Requirements for a cross member under the roof of an engine hood, at about mid-length:

- It spans two eave rails. Their inner faces are flat from 20 to 38 mm below the roof sheet, and close in upward by 35 degrees from vertical on each side. Carried on upward, they would be 576 mm apart at 15 mm below the sheet.
- The 3 mm roof sheet lies on it and falls 9 degrees toward the machine's front.
- Along the roof from its rear edge, valve screws with heads below the sheet end at 308 mm, and a hose window begins at 373 mm. The member must lie between them.
- A 13 kg valve bank stands on the roof just behind it.
- Design load: 1.2 kN at mid-span, from a person's weight and the valve bank's shocks.

The hood works in rain and engine warmth. Yearly need: 12.

There are 65 mm between screw heads and window, so a 30 mm square tube fits easily. I tilt it 9 degrees with the roof, so that the sheet lies flat on its whole top face and can be welded along it.

Taken as simply supported, 1.2 kN at the middle of 576 mm makes 173 N m. With a 2 mm wall the section modulus is about 1,820 mm³, which gives 95 MPa, and the bow sags about 0.8 mm. Mild steel S235 carries that.

Each end is cut 35 degrees off square, parallel to the eave rail's inner face. For this the tube is turned 9 degrees about its axis in the saw, as it lies under the roof; cut without that turn, the end would gape by 3 mm across its width. The bow is therefore shorter on top than below, and 576 mm long on its axis.

Only the lowest 10 mm of each end lie on the rail, whose flat face begins 20 mm below the sheet. About 40 mm of weld round that part, with a throat of 1 mm, carry the end's 600 N at 15 MPa. Above the rail the tube stays open and damp can get in, so cavity wax is sprayed in there after painting. Welded to both rails, it also keeps the leaning sides from closing in. It is sawn from stock and painted after the hood is welded.

CAD program (build123d, mm):

```python
"""Middle bow. It lies along z, from the right rail to the left; x points forward along the roof, y down from the sheet."""

import math
from build123d import *

UP = (0, 0, 1)


def sin(angle):
    return math.sin(math.radians(angle))


def cos(angle):
    return math.cos(math.radians(angle))


def tan(angle):
    return math.tan(math.radians(angle))


def box_tube(w, h, wall):
    return {"type": "box", "w": w, "h": h, "wall": wall, "r": 2 * wall}


class Member:
    """A length of stock from a to b, its width across; start and end are the normals of cuts that aren't square."""

    def __init__(self, section, a, b, across, start=None, end=None):
        way = (Vector(b) - Vector(a)).normalized()
        plane = Plane(a, x_dir=Vector(across) - way * way.dot(Vector(across)), z_dir=way)
        self.section, self.length, self.place = section, (Vector(b) - Vector(a)).length, Location(plane)
        local = [Vector(*(Vector(n or way).dot(axis) for axis in (plane.x_dir, plane.y_dir, way))) for n in (start, end)]
        self.cuts = [n / n.Z for n in local]


HOOD_REAR, HOOD_MIDDLE, HOOD_FRONT, HOOD_Y = 940, 1285, 1690, 430
WAIST_Z = 1060
LEAN = 35
ROOF_Z = 1280
ROOF_FALL = 9
BAR = 30
HOOD_TUBE = box_tube(BAR, BAR, 2)
HOOP_X = (HOOD_REAR + BAR / 2, HOOD_MIDDLE, HOOD_FRONT - BAR / 2)


def roof_z(x, down=0):
    return ROOF_Z - (x - HOOD_REAR) * tan(ROOF_FALL) - down / cos(ROOF_FALL)


def hood_y(z, inset=0):
    return HOOD_Y - (z - WAIST_Z) * tan(LEAN) - inset / cos(LEAN)


def roof_bow(x):
    z = roof_z(x, BAR / 2)
    return Member(HOOD_TUBE, (x, -hood_y(z, BAR), z), (x, hood_y(z, BAR), z), (cos(ROOF_FALL), 0, -sin(ROOF_FALL)), (0, -cos(LEAN), sin(LEAN)), (0, cos(LEAN), sin(LEAN)))


ROOF_BOW = [roof_bow(x) for x in (HOOP_X[0] + 3, HOOD_MIDDLE, HOOP_X[2] - 3)]


def bores(d, places, depth):
    """Holes in the part that is open, each going down from its place."""
    with Locations(*places):
        Cylinder(d / 2, depth, align=(Align.CENTER, Align.CENTER, Align.MAX), mode=Mode.SUBTRACT)


def stock_face(section):
    with BuildSketch() as face:
        kind, wall = section["type"], section.get("wall")
        if kind == "box":
            RectangleRounded(section["w"], section["h"], section["r"])
            RectangleRounded(section["w"] - 2 * wall, section["h"] - 2 * wall, section["r"] - wall, mode=Mode.SUBTRACT)
        elif kind == "channel":
            Rectangle(section["w"], section["h"], align=(Align.CENTER, Align.MIN))
            with Locations((0, wall)):
                Rectangle(section["w"] - 2 * wall, section["h"], align=(Align.CENTER, Align.MIN), mode=Mode.SUBTRACT)
        else:
            Circle(section["d"] / 2)
            if wall:
                Circle(section["d"] / 2 - wall, mode=Mode.SUBTRACT)
    return face.sketch


member = ROOF_BOW[1]
d = 0
holes = ()
depth = 0

with BuildPart() as bar:
    extrude(stock_face(member.section), member.length + 200, UP, both=True)
    split(bisect_by=Plane((0, 0, 0), z_dir=member.cuts[0]), keep=Keep.TOP)
    split(bisect_by=Plane((0, 0, member.length), z_dir=member.cuts[1]), keep=Keep.BOTTOM)
    if holes:
        bores(d, holes, depth)

result = bar.part
```
